- Holds the sensor that finds a robot wrist's zero position.
- Datum: the middle of a plate's lower edge; x runs along the wrist axis, away from that plate.
- The edge is 14 mm thick, with M3 threads 28 apart across x.
- A reducer flange beside it comes down to the same level.
- The target is a screw head on the turning wrist. It sweeps past at x = 52, and its lowest point is level with the edge.
- Sensor: flat, 26 × 12 × 8 mm, 8 g, range 4 mm, held by one M3 screw and nut. It senses 12 mm beyond that screw. No steel may lie between it and the target.
- The wrist swings 90 degrees each way.
- Make 24 a year.

Everything here lies at one level: the edge, the reducer's flange and the target's lowest point. So a flat T of 2 mm DC01 under the edge is enough, with no bend. A laser cuts it complete.

The cross of the T is 14 × 38 and covers the edge, with two 3.4 holes 28 apart. The stem is 12 wide, like the sensor, and has its hole at x = 39. That puts the sensing spot at 39 + 12 = 51, within 1 mm of the target's path.

The stem ends at 43, so the sensor sticks out past it and no steel covers the spot. The thickness sets the gap: the sensor hangs under the sheet, so the head passes 2 mm above it, half the sensor's range. The 8 g load asks nothing of the sheet.

CAD program (FreeCAD, mm):

```python
"""Home bracket, drawn upside down: z = 0 lies against the plate's lower edge, and z runs down toward the sensor."""

import FreeCAD as App
import Part
from FreeCAD import Vector

CLEARANCE = {3: 3.4, 4: 4.5, 5: 5.5, 6: 6.6, 8: 9, 10: 11, 12: 13.5}
HANGER_T = 14
HOME_Y = 14
HOME_REACH = 39
BRACKET_T = 2


def slab(size, radius, at=(0, 0)):
    dx, dy, dz = size
    box = Part.makeBox(dx, dy, dz, Vector(at[0] - dx / 2, at[1] - dy / 2, 0))
    corners = [e for e in box.Edges if e.BoundBox.ZLength > dz / 2]
    return box.makeFillet(radius, corners)


def screw_holes(points, size, depth):
    return [Part.makeCylinder(CLEARANCE[size] / 2, depth, Vector(x, y, 0)) for x, y in points]


arm = slab((HOME_REACH + 4, 12, BRACKET_T), radius=2, at=(HOME_REACH / 2 + 2, 0))
hanger = slab((HANGER_T, 2 * HOME_Y + 10, BRACKET_T), radius=2)
bracket = arm.fuse(hanger).removeSplitter()
bracket = bracket.cut(screw_holes([(0, -HOME_Y), (0, HOME_Y), (HOME_REACH, 0)], 3, BRACKET_T))

result = bracket
Part.show(result)
```
